This part joins a slewing ring to the bracket beneath it in a steered vehicle wheel, 400 a year. A steering gearbox and an encoder unit hang from it.

Datum is the steering axis, with the traction motor at 0 degrees. The ring's spigot is 129.85 mm, 3 mm long. Eight M10 screws on 146 mm, the first at 22.5 degrees, pass into the bracket, as do two 8 mm dowels at 78 mm, at 90 and 270 degrees. The dowel at 90 degrees also enters the ring. The gearbox and encoder axes lie at 162.5 mm, at 224 and 136 degrees. Each has a 60 mm pilot 3 mm high, four M6 threads on 70 mm, at 0, 90, 180 and 270 degrees, and a body within 90 mm. Above the plate, a pinion on each unit meshes with the gear ring, the toothed outer part of the slewing ring. The gearbox reacts with 272 N m. A stop block at 104 mm, 20 degrees, takes 10.5 kN. M8 × 1 switches stand at 119 mm, at 63, 200 and 337 degrees. Cables rise through the middle. Two clips hold them under the plate, each on an M5 screw at 93.9 mm, at 168.3 and 348.3 degrees. A guard for the open gears needs four M6 threads at 147.3 mm, at 74.6, 105.4, 254.6 and 285.4 degrees. Everything swings inside a 480 mm circle.

The vehicle's weight only squeezes this plate between ring and bracket, so 12 mm of S355, laser-cut and ground flat, is enough. The outline is a half round of 156 mm radius on the motor's side, with straight edges running to two lobes. Each lobe has a radius of 46 mm, just over a 90 mm body, and reaches 208.5 mm of the 240 allowed.

Pilots are milled: 130 mm for the ring from above, 60 mm for each unit from below. A 110 mm bore passes the cables.

One bracket dowel has a round hole. The other has a slot 8.03 mm wide that points at the first, so it only sets the angle and the two cannot fight.

The gearbox's reaction goes into a pressed 8 mm dowel, 37.5 mm from the output axis: 272 / 0.0375 = 7.3 kN, or about 75 MPa on the hole's wall. Two more dowels hold the stop block. Screw heads in the lobes are sunk 6.2 mm, below the gears. Milled edges are broken by 0.4 to 0.5 mm.

The model, in CadQuery:

```python
"""Carrier plate."""

from math import cos, hypot, radians, sin
import cadquery as cq

LEAD = 0.5  # lead-in chamfer
BREAK = 0.4  # chamfer on milled edges that a hand or a cable meets
PRESSED = {4: 3.99, 5: 4.99, 8: 7.98, 10: 9.98}  # undersize reamers for the pressed end of an m6 dowel
SLIDING = {4: 4.03, 8: 8.03}  # oversize reamers for its sliding end, where a second dowel or a close pilot must go in with it
CLEAR = {3: 3.4, 4: 4.5, 5: 5.5, 6: 6.6, 8: 9, 10: 11, 12: 13.5}
COUNTERBORE = {6: 11, 8: 14.5, 10: 17.5, 12: 20}
PLATE_T = 12
STEER_MODULE, RING_TEETH, PINION_TEETH = 2.5, 104, 26
LOBE_DISTANCE = STEER_MODULE * (RING_TEETH + PINION_TEETH) / 2
LOBE_SPREAD = 44
STEER_ANGLE, FEEDBACK_ANGLE = 180 + LOBE_SPREAD, 180 - LOBE_SPREAD
RING_SCREW_M = 10
RING_SCREW_R = 73
RING_SCREW_COUNT = 8
SPIGOT_R, SPIGOT_H = 65, 3
DOWEL_D = 8
DOWEL_R = 78
DOWEL_SLOT_L = 10
RING_SCREW_ANGLES = [(k + 0.5) * 360 / RING_SCREW_COUNT for k in range(RING_SCREW_COUNT)]
CROSS = [0, 90, 180, 270]
PLATE_R, LOBE_R, LOBE_BLEND = 156, 46, 40
GUARD_M, GUARD_X, GUARD_Y = 6, 39, 142
LOBE_M, LOBE_SCREW_R, LOBE_SEAT = 6, 35, 6.2
PLATE_BORE_R, LOBE_HOLE_R, LOBE_PILOT_R, LOBE_PILOT_H, LOBE_DOWEL_R = 55, 25, 30, 3, 37.5
LIMIT_ANGLE = 122
HOME_ANGLE = 200
STRIKER_HALF = 15
STOP_R0 = 95.5
STOP_R1 = 112.5
STOP_M = 6
STOP_DOWEL_D = 8
STOP_R = (STOP_R0 + STOP_R1) / 2
BLOCK_SCREW_ANGLE = 33
BLOCK_DOWEL_ANGLE = 24
SWITCH_M = 8
SWITCH_R = 119
SWITCH_ANGLES = [HOME_ANGLE + k * (LIMIT_ANGLE + STRIKER_HALF) for k in (0, 1, -1)]
CLIP_X = 92
CLIP_M = 5
CLIP_SCREW_Y = 19


def polar(radius, angle):
    return radius * cos(radians(angle)), radius * sin(radians(angle))


def around(radius, angles):
    """Places on a circle."""
    return [polar(radius, a) for a in angles]


def rim(radius, z):
    """Picks the circular edges of one radius at one height."""
    return lambda e: abs(e.radius() - radius) < 0.01 and abs(e.Center().z - z) < 0.01


STEER_AT, FEEDBACK_AT = polar(LOBE_DISTANCE, STEER_ANGLE), polar(LOBE_DISTANCE, FEEDBACK_ANGLE)
LOBE_SCREWS = [(x + dx, y + dy) for x, y in (STEER_AT, FEEDBACK_AT) for dx, dy in (polar(LOBE_SCREW_R, a) for a in CROSS)]
LOBE_DOWEL_AT = polar(LOBE_DISTANCE - LOBE_DOWEL_R, STEER_ANGLE)  # it takes the gearbox's reaction, under the gear ring
GUARD_HOLES = [(i * GUARD_X, j * GUARD_Y) for i, j in ((-1, -1), (1, -1), (1, 1), (-1, 1))]
CLIP_SCREWS = [(CLIP_X, -CLIP_SCREW_Y), (-CLIP_X, CLIP_SCREW_Y)]
BLOCK_ANGLE = HOME_ANGLE - 180
BLOCK_SCREW_ANGLES = [BLOCK_ANGLE + k * BLOCK_SCREW_ANGLE for k in (-1, 1)]
BLOCK_DOWEL_ANGLES = [BLOCK_ANGLE + k * BLOCK_DOWEL_ANGLE for k in (-1, 1)]


def plate_blank():
    """A half round on the motor's side; straight edges run to the two lobes."""
    x, y = FEEDBACK_AT
    return (
        cq.Workplane("XY")
        .moveTo(0, -PLATE_R)
        .threePointArc((PLATE_R, 0), (0, PLATE_R))
        .lineTo(x, PLATE_R)
        .lineTo(-PLATE_R, y)
        .lineTo(-PLATE_R, -y)
        .lineTo(x, -PLATE_R)
        .close()
        .extrude(-PLATE_T)
        .pushPoints([STEER_AT, FEEDBACK_AT])
        .circle(LOBE_R)
        .extrude(-PLATE_T)
        .edges("|Z")
        .filter(lambda e: abs(hypot(e.Center().x - x, abs(e.Center().y) - y) - LOBE_R) < 0.01)
        .fillet(LOBE_BLEND)
    )


part = plate_blank()
part = part.pushPoints([(0, 0)]).hole(2 * SPIGOT_R, SPIGOT_H + LEAD)
part = part.faces(">Z").edges().chamfer(LEAD)
part = part.pushPoints([(0, 0)]).hole(2 * PLATE_BORE_R)
part = part.pushPoints([STEER_AT, FEEDBACK_AT]).hole(2 * LOBE_HOLE_R)
part = part.cut(
    cq.Workplane("XY", origin=(0, 0, -PLATE_T))
    .pushPoints([STEER_AT, FEEDBACK_AT])
    .circle(LOBE_PILOT_R)
    .extrude(LOBE_PILOT_H + 1)
)
part = part.faces("<Z").edges().chamfer(BREAK)
part = part.edges("%CIRCLE").filter(rim(PLATE_BORE_R, -SPIGOT_H - LEAD)).chamfer(BREAK)
part = part.edges("%CIRCLE").filter(rim(LOBE_HOLE_R, 0)).chamfer(BREAK)
part = part.pushPoints(LOBE_SCREWS).cboreHole(CLEAR[LOBE_M], COUNTERBORE[LOBE_M], LOBE_SEAT)
part = part.edges("%CIRCLE").filter(rim(COUNTERBORE[LOBE_M] / 2, 0)).chamfer(BREAK)
part = part.pushPoints(around(RING_SCREW_R, RING_SCREW_ANGLES)).hole(CLEAR[RING_SCREW_M])
part = part.pushPoints(around(DOWEL_R, [90])).hole(DOWEL_D)
# The slot points at the round dowel hole, so that the bracket's second dowel only clocks the plate
part = part.pushPoints([(0, -DOWEL_R)]).slot2D(DOWEL_SLOT_L, SLIDING[DOWEL_D], 90).cutBlind(-PLATE_T)
part = part.pushPoints(around(STOP_R, BLOCK_DOWEL_ANGLES)).hole(PRESSED[STOP_DOWEL_D])
part = part.pushPoints([LOBE_DOWEL_AT]).hole(PRESSED[DOWEL_D])
part = part.pushPoints(around(STOP_R, BLOCK_SCREW_ANGLES)).hole(STOP_M)
part = part.pushPoints(around(SWITCH_R, SWITCH_ANGLES)).hole(SWITCH_M)
part = part.pushPoints(CLIP_SCREWS).hole(CLIP_M)
part = part.pushPoints(GUARD_HOLES).hole(GUARD_M)
part = part.edges("%CIRCLE").filter(lambda e: abs(abs(e.Center().y) - GUARD_Y) < 0.01).chamfer(BREAK)

result = part
```
